The housing of a conveyor gear unit carries three shafts in an oil bath and a motor behind them, in dusty, splashed halls; 10,000 are made a year. In mm, with x across, y back from the output shoulder and z above the base, it holds output bearings 90x23 at y 24 and 72x17 at y 127 on axis (0, 130), slow-shaft bearings 47x14 at y 68, 130 and 182 on (34.4, 59.5), and fast-shaft bearings 35x11 at y 133 and 182 on (-23.9, 62.2), with a lip seal and two caps in front; it also takes four M12 foot bolts at x ±75, y 30 and 225, a 171x121 top cover at z 198, an M8 eyebolt, M10 oil fittings, and a motor spigot 110 across with four M8 screws on 142 at y 210, z 109.3. Wheels up to 134 across enter from above, and a chain pulls 7,000 N straight down at y -35.

One box has to keep three shafts in line, hold oil and pass the chain's pull into the feet. I sand-cast it in iron, with a core for the oil room. The front output bearing takes 7 x 170.5 / 100 = 11.9 kN from the chain alone, over a seat of 90 x 23 mm.

One inner wall, 10 mm thick with 15 mm bosses, carries the rear output bearing, the slow shaft's middle bearing and the fast shaft's front one. A 30 mm hole low in it lets the oil through.

All bearing bores are cut from the output side, so each shaft's seats are finished in one clamping. The countershafts' rear seats are blind, with at least 6.5 mm of iron behind them, and need no seals there.

The top opening is 93 mm long and 140 to 144 mm wide, so the 134 mm wheel passes. The side walls have 1.5 degrees of draft both ways from a parting at y 155. Most of the underside between the foot rails is relieved, which leaves less to mill.

CAD program (CadQuery, mm):

```python
"""Housing."""

from math import acos, atan2, cos, degrees, dist, radians, sin, tan

import cadquery as cq


def polar(r, angle):
    return r * cos(radians(angle)), r * sin(radians(angle))


def ring_of(r, angles):
    return [polar(r, a) for a in angles]


def pitch_r(g):
    return g["module"] * g["teeth"] / 2 / cos(radians(g["helix"]))


def toward(a, b):
    """The direction from axis a to axis b, clockwise as seen from the output end."""
    return degrees(atan2(a[1] - b[1], b[0] - a[0]))


def beside(axis, r, angle):
    return axis[0] + polar(r, angle)[0], axis[1] - polar(r, angle)[1]


MOTOR_PINION = dict(module=1, teeth=14, helix=17, shift=0.3, y=166, width=15)
INPUT_WHEEL = dict(module=1, teeth=87, helix=-17, shift=-0.3, y=167, width=12)
FAST_PINION = dict(module=1, teeth=19, helix=-19.5, shift=0.3, y=144, width=21)
MIDDLE_WHEEL = dict(module=1, teeth=91, helix=19.5, shift=-0.3, y=147, width=16)
SLOW_PINION = dict(module=1.5, teeth=16, helix=15, shift=0.3, y=82, width=48)
OUTPUT_WHEEL = dict(module=1.5, teeth=85, helix=-15, shift=-0.3, y=85, width=40)  # 990 MPa on the flanks at 400 Nm and 1250 with load factors, where unground ones bear 1300
OUTPUT, MOTOR = (0, 130), (0, 109.3)
SLOW = beside(OUTPUT, pitch_r(SLOW_PINION) + pitch_r(OUTPUT_WHEEL), 64)
FIRST, SECOND, SPAN = pitch_r(MOTOR_PINION) + pitch_r(INPUT_WHEEL), pitch_r(FAST_PINION) + pitch_r(MIDDLE_WHEEL), dist(MOTOR, SLOW)
FAST = beside(MOTOR, FIRST, toward(MOTOR, SLOW) + degrees(acos((FIRST**2 + SPAN**2 - SECOND**2) / (2 * FIRST * SPAN))))
BORE_CLIPS = {90: (93.5, 3, 3.15), 47: (49.5, 1.75, 1.85), 35: (37, 1.5, 1.6)}  # DIN 472: groove diameter, clip, groove width
PITCH = {4: 0.7, 5: 0.8, 6: 1, 8: 1.25, 12: 1.75}
TAP_DEPTH = {4: 9.5, 5: 11.5, 6: 11, 8: 15, 12: 28}
SHIM = 0.3
END_PLAY = 0.15
RING_CHAMFER = 2.1
LEAD_IN = (0.7, 1.2)  # wide, deep: 30 degrees at the mouth of each seal's and cap's bore
DRAFT, PARTING = 1.5, 155
LEAN = tan(radians(DRAFT))
NOSE_Y, PAD_Y, CAP_Y, FRONT_Y, TOP_Z, BELLY_Z = 7, 50, 57, 61, 198, 5
NOSE_R, PAD_CORNER, PAD_SIDE, PAD_TOP = 50, (53.5, 43), 61.5, 60.5
FOOT_Y, FOOT_LENGTH, FOOT_Z, FOOT_INNER = 10, 235, 30, 44.5
FOOT_HOLE, FOOT_HOLES = 14, [(x, y) for x in (-75, 75) for y in (30, 225)]  # M12 bolts on 150 x 195
FLANK = [(105.5, -12), (105.5, 22), (96, 33), (94, 42), (96, 51), (93, 61), (93, 87), (96, 96), (92.5, 105), (92.5, 112), (95, 117), (95, 122)]  # x, z at the front wall
FLANK_TOP = (82, 212)
BACK_Y, FLANGE_Y, FLANGE_D, SPIGOT_D, SPIGOT = 203, 210, 160, 110, 6
RECESS_Y = FLANGE_Y - SPIGOT - 0.5
FLANGE_SCREWS = ring_of(71, range(0, 360, 90))
WALL, INNER_WALL, REAR_SEATS, OPENING = 8, (128, 143), 182, (72, 75, 168)  # opening: half width, from, to
FRONT_BOSS, REAR_BOSSES = 81, 183.5  # their raw faces stay 4 from the wheels
TROUGH_R, TROUGH_L, SUMP = 53.5, 24, 40  # the floor dips to clear the middle wheel by 4.5, over a pad beside the sole that keeps it 6 thick
EYE_Y, EYE_Z = 193.5, 206
OUTPUT_SEAT = 24
SLOW_SEAT = 68
FAST_SEAT = 133
BORES = [(OUTPUT, 90, OUTPUT_SEAT + 23), (OUTPUT, 72, INNER_WALL[1] + 2), (SLOW, 47, REAR_SEATS + 14), (FAST, 35, REAR_SEATS + 11)]
RELIEFS = [(SLOW, 34.5, REAR_SEATS + 15), (FAST, 26, REAR_SEATS + 12)]  # the floors of the blind seats touch only the outer rings
CAP_FACE = CAP_Y - 0.3
CAP_FACES = [(SLOW, 50, CAP_FACE), (FAST, 38, CAP_FACE)]
MOUTHS = [(OUTPUT, 90, NOSE_Y), (SLOW, 47, CAP_FACE), (FAST, 35, CAP_FACE)]
CLIPS = [(OUTPUT, 90, OUTPUT_SEAT - END_PLAY, -1), (SLOW, 47, SLOW_SEAT - SHIM - END_PLAY, -1), (FAST, 35, FAST_SEAT - SHIM - END_PLAY, -1)]  # axis, bore, the face that the circlip holds, its side
STOCK = 2.5
COVER_L = 121
COVER_Y = FRONT_Y + COVER_L / 2
COVER_STEP = FRONT_Y + COVER_L + 1.5
COVER_SCREWS = [(x, y) for x in (-78.5, -26, 26, 78.5) for y in (-53.5, 0, 53.5) if y or abs(x) > 26]


def across(y, axis=(0, 0)):
    """The plane square to the shafts at y, with x and z as its coordinates; it looks toward the output."""
    return cq.Plane((axis[0], y, axis[1]), (1, 0, 0), (0, -1, 0))


BREATHER = ("XZ", (-72, FRONT_Y + 0.5, 165.5))  # oil ports M10x1
PLUGS = [("YZ", (96, 87, 68)), ("ZX", (0, BACK_Y - 0.5, 17))]  # level; drain


def polygon(points):
    return cq.Face.makeFromWires(cq.Wire.makePolygon(points, close=True))


def rounded(face, radius, where=lambda v: True):
    """The face with its corners, or those that pass the test, rounded."""
    return face.fillet2D(radius, [v for v in face.Vertices() if where(v)])


def rounded_rect(width, height, radius):
    return rounded(cq.Face.makePlane(height, width), radius)


def drafted(face, plane, length, taper):
    """A prism on the plane that narrows along its length, whichever way it goes."""
    start = face.outerWire()
    end = start.offset2D(-abs(length) * tan(radians(taper)), "intersection")[0]
    return cq.Solid.makeLoft([start, end.moved(cq.Location((0, 0, length)))]).moved(plane.location)


def cone(axis, r, start, end, taper):
    """A round boss or core along y that narrows from start to end."""
    length = abs(end - start)
    return cq.Solid.makeCone(r, r - length * tan(radians(taper)), length, cq.Vector(axis[0], start, axis[1]), cq.Vector(0, end - start, 0))


def rod(axis, d, start, end):
    return cq.Workplane(across(start, axis)).circle(d / 2).extrude(start - end)


def tapped(d):
    """A blind tapped hole down from z = 0, drilled two pitches deeper than its thread."""
    core, depth, end = round(d - PITCH[d] + 0.01, 1) / 2, TAP_DEPTH[d], TAP_DEPTH[d] + 2 * PITCH[d]
    profile = [(0, 0), (d / 2, 0), (d / 2, -depth), (core, -depth), (core, -end), (0, -end - 0.6 * core)]
    return cq.Workplane("XZ").polyline(profile).close().revolve(360, (0, 0, 0), (0, 1, 0)).val()


def mouth(axis, d, y, wide, deep):
    """The chamfer of a bore that begins at y."""
    return cq.Solid.makeCone(d / 2 + wide, d / 2, abs(deep), cq.Vector(axis[0], y, axis[1]), cq.Vector(0, deep, 0))


def groove(table, d, face, side):
    """Diameter, front and width of the groove for a circlip on that side of a face."""
    floor, clip, width = table[d]
    return floor, face + (clip - width if side > 0 else -clip), width


def at_y(y):
    """The test for shapes that lie flat at y."""
    def test(shape):
        box = shape.BoundingBox()
        return abs(box.ymin - y) + abs(box.ymax - y) < 0.01
    return test


def raised(outline, height, root, edge):
    """A boss on the front wall, blended into it."""
    boss = cq.Workplane(across(FRONT_Y, MOTOR)).rect(160, 180).extrude(-2)
    boss = boss.union(drafted(outline, across(FRONT_Y), height, 5))
    wall = boss.faces().filter(at_y(FRONT_Y)).val()
    boss = boss.newObject(wall.innerWires()[0].Edges()).fillet(root)
    return boss.edges().filter(at_y(FRONT_Y - height)).fillet(edge)


def housing_outside():
    """The casting without its core, drafted both ways from the parting."""
    foot_end, swell = FOOT_Y + FOOT_LENGTH, (PARTING - FRONT_Y) * LEAN
    half = (
        cq.Workplane("YZ")
        .polyline([(FRONT_Y, -12), (BACK_Y, -12), (BACK_Y, TOP_Z + STOCK), (PARTING, TOP_Z + STOCK + swell), (FRONT_Y, TOP_Z + STOCK)])
        .close()
        .extrude(120)
    )

    rail = []  # foot rail
    for y, grow in ((FOOT_Y, 0), (PARTING, swell + 0.2), (foot_end, 0)):
        x, z = FOOT_INNER - grow, FOOT_Z - 0.5 + grow
        section = polygon([(x, -12), (120, -12), (120, z), (x + 5, z), (x, z - 6)])
        section = rounded(section, 3, lambda v: v.X < 100 and v.Y > 0)
        rail.append(section.outerWire().moved(across(y).location))
    half = half.union(cq.Solid.makeLoft(rail, True))
    for y, radius in ((FRONT_Y, 6), (BACK_Y, 4), (FOOT_Y, 2.5), (foot_end, 2.5)):
        half = (
            half.edges()
            .filter(at_y(y))
            .filter(lambda e: 0 < e.Center().z < 40 and 30 < e.Center().x < 110)
            .fillet(radius)
        )

    outline = cq.Wire.assembleEdges([  # bowed and fluted side
        *cq.Wire.makePolygon(FLANK).Edges(),
        cq.Edge.makeTangentArc(cq.Vector(*FLANK[-1]), cq.Vector(0, 1, 0), cq.Vector(*FLANK_TOP)),
        *cq.Wire.makePolygon([FLANK_TOP, (130, FLANK_TOP[1]), (130, -12), FLANK[0]]).Edges(),
    ])
    flank = rounded(cq.Face.makeFromWires(outline), 6, lambda v: v.X < 110 and -11 < v.Y < 121)
    flank = flank.moved(across(PARTING, (swell, 0)).location)
    for way in (-1, 1):
        half = half.cut(cq.Solid.extrudeLinear(flank, cq.Vector(-160 * LEAN, 160 * way, 0)))
    half = half.edges().filter(lambda e: e.BoundingBox().xmin > 80 and e.BoundingBox().ymax < FRONT_Y + 0.1).fillet(2)

    side_pad = rounded_rect(12.4, 42, 2)
    for length in (PARTING - 76, PARTING - 190):
        half = half.union(drafted(side_pad, across(PARTING, (90 + swell, 77)), length, DRAFT))

    belly = []  # belly between the rails
    for y in (FOOT_Y, PARTING, foot_end):
        grow = abs(y - PARTING) * LEAN - swell
        section = rounded_rect(2 * (42.5 + grow), 2 * (20 + BELLY_Z + grow), 3)
        belly.append(section.outerWire().moved(across(y, (0, -20)).location))
    half = half.cut(cq.Solid.makeLoft(belly, True))

    (x, z), mid = PAD_CORNER, OUTPUT[1]
    pad = (
        cq.Workplane()
        .moveTo(-x, mid - z)
        .threePointArc((0, mid - PAD_TOP), (x, mid - z))
        .threePointArc((PAD_SIDE, mid), (x, mid + z))
        .threePointArc((0, mid + PAD_TOP), (-x, mid + z))
        .threePointArc((-PAD_SIDE, mid), (-x, mid - z))
        .close()
        .val()
    )
    pad = rounded(cq.Face.makeFromWires(pad), 7)

    discs = [
        cq.Face.makeFromWires(cq.Wire.makeCircle(r, cq.Vector(*axis), cq.Vector(0, 0, 1)))
        for axis, r in ((FAST, 22), (SLOW, 28))
    ]
    eyes = cq.Face.makePlane(20, 26, (2, 68, 0)).fuse(*discs).clean().Faces()[0]
    eyes = rounded(eyes, 3.5, lambda v: abs(v.X) < 16)

    root = NOSE_R + (PAD_Y - NOSE_Y) * LEAN
    nose = (
        cq.Workplane("XY", origin=(0, 0, OUTPUT[1]))
        .polyline([(0, NOSE_Y - STOCK), (NOSE_R, NOSE_Y - STOCK), (root, PAD_Y), (root + 5, PAD_Y), (root + 5, FRONT_Y), (0, FRONT_Y)])
        .close()
        .revolve(360, (0, 0, 0), (0, 1, 0))
    )
    nose = nose.edges("%CIRCLE").filter(lambda e: abs(e.radius() - root) < 0.01).fillet(4)

    casting = (
        half.mirror("YZ", union=True)
        .union(raised(pad, FRONT_Y - PAD_Y, 6, 3))
        .union(raised(eyes, FRONT_Y - CAP_Y, 3, 1.5))
        .union(nose)
    )
    casting = casting.union(cone(MOTOR, FLANGE_D / 2, BACK_Y, FLANGE_Y + STOCK, 3))  # motor flange
    eye_boss = rounded_rect(26, 2 * (EYE_Z + STOCK + 1 - TOP_Z), 3)  # eyebolt boss
    casting = casting.union(drafted(eye_boss, across(PARTING, (0, TOP_Z)), PARTING - BACK_Y, DRAFT))
    sump = rounded_rect(SUMP, 9, 2)  # pad under the trough
    for length in (SUMP / 2, -SUMP / 2):
        casting = casting.union(drafted(sump, across(PARTING, (SLOW[0], 0)), length, DRAFT))
    return casting


def housing_core():
    """The oil room round the inner wall and the bearing bosses, with its openings"""
    front, back, wall_y = FRONT_Y + WALL, BACK_Y - WALL, sum(INNER_WALL) / 2
    room = polygon([(-88, 7.5), (88, 7.5), (89, 135), (84, 180), (-84, 180), (-89, 135)])
    room = rounded(room, 28, lambda v: v.Y < 8)
    room = rounded(room, 8, lambda v: v.Y > 100)
    core = (
        cq.Workplane(obj=drafted(room, across(PARTING), PARTING - front, DRAFT))
        .union(drafted(room, across(PARTING), PARTING - back, DRAFT))
        .edges("<Y or >Y")
        .fillet(3)
    )

    wall = (  # inner wall, with a way for the oil
        cq.Workplane(across(wall_y))
        .moveTo(0, 80)
        .rect(200, 160)
        .moveTo(-62, 30)
        .circle(15)
        .extrude(5, both=True)
    )
    core = core.cut(wall)
    core = core.edges().filter(lambda e: abs(abs(e.Center().y - wall_y) - 5) < 0.01 and e.Center().z < 159).fillet(3)
    for axis, r in ((OUTPUT, 43), (SLOW, 30), (FAST, 24)):
        for end in INNER_WALL:
            core = core.cut(cone(axis, r, wall_y, end, 5))

    trough = cq.Workplane(origin=(SLOW[0], PARTING, SLOW[1] - TROUGH_R)).box(2 * TROUGH_R, 2 * TROUGH_R, 20)
    for end in (PARTING - TROUGH_L / 2, PARTING + TROUGH_L / 2):
        core = core.union(trough.intersect(cone(SLOW, TROUGH_R, PARTING, end, DRAFT)))

    bosses = [(SLOW, 31, front - 1, FRONT_BOSS), (SLOW, 29.5, back + 1, REAR_BOSSES), (FAST, 24, back + 1, REAR_BOSSES)]
    for axis, r, start, end in bosses + [((x, MOTOR[1] + z), 10, back + 1, back - 10) for x, z in FLANGE_SCREWS]:
        core = core.cut(cone(axis, r, start, end, 3))

    opening = rounded_rect(2 * OPENING[0], 64, 5)  # under the cover
    for end in OPENING[1:]:
        core = core.union(drafted(opening, across(PARTING, (0, TOP_Z + 8)), PARTING - end, DRAFT))
    core = core.union(rod(OUTPUT, 67, INNER_WALL[0] - 1, INNER_WALL[1] + 1))
    for axis, r, start, end in ((OUTPUT, 41.5, front + 1, NOSE_Y - 25), (MOTOR, 27, back - 1, FLANGE_Y + 25)):
        core = core.union(cone(axis, r, start, end, DRAFT))
    return core


housing = housing_outside().cut(housing_core())
machined = (  # soles, nose, cover face and eyebolt seat
    cq.Workplane("YZ")
    .polyline([(NOSE_Y, 0), (260, 0), (260, EYE_Z), (COVER_STEP, EYE_Z), (COVER_STEP, TOP_Z), (NOSE_Y, TOP_Z)])
    .close()
    .extrude(120, both=True)
)
housing = housing.intersect(machined)

for axis, d, end in BORES + RELIEFS + CAP_FACES:
    housing = housing.cut(rod(axis, d, 0, end))
for d, end in ((FLANGE_D + 2, FLANGE_Y), (SPIGOT_D, RECESS_Y)):
    housing = housing.cut(rod(MOTOR, d, end, FLANGE_Y + 5))
for axis, d, y in MOUTHS:
    housing = housing.cut(mouth(axis, d, y, *LEAD_IN))
housing = housing.cut(mouth(MOTOR, SPIGOT_D, FLANGE_Y, RING_CHAMFER, -RING_CHAMFER))
for axis, *clip in CLIPS:
    d, y, width = groove(BORE_CLIPS, *clip)
    housing = housing.cut(rod(axis, d, y, y + width))

housing = housing.cut(cq.Workplane().pushPoints(FOOT_HOLES).circle(FOOT_HOLE / 2).extrude(FOOT_Z + 3))
for plane, origin, points, d in (
    ("XY", (0, COVER_Y, TOP_Z), COVER_SCREWS, 6),
    ("XY", (0, EYE_Y, EYE_Z), [(0, 0)], 8),
    ("ZX", (MOTOR[0], FLANGE_Y, MOTOR[1]), FLANGE_SCREWS, 8),
):
    hole = tapped(d)
    holes = cq.Workplane(plane, origin=origin).pushPoints(points).eachpoint(lambda place: hole.moved(place), useLocalCoordinates=True)
    housing = housing.cut(holes)
for plane, origin in [BREATHER, *PLUGS]:
    for d, length in ((10, -12), (15, 3)):
        housing = housing.cut(cq.Workplane(plane, origin=origin).circle(d / 2).extrude(length))

result = housing
```
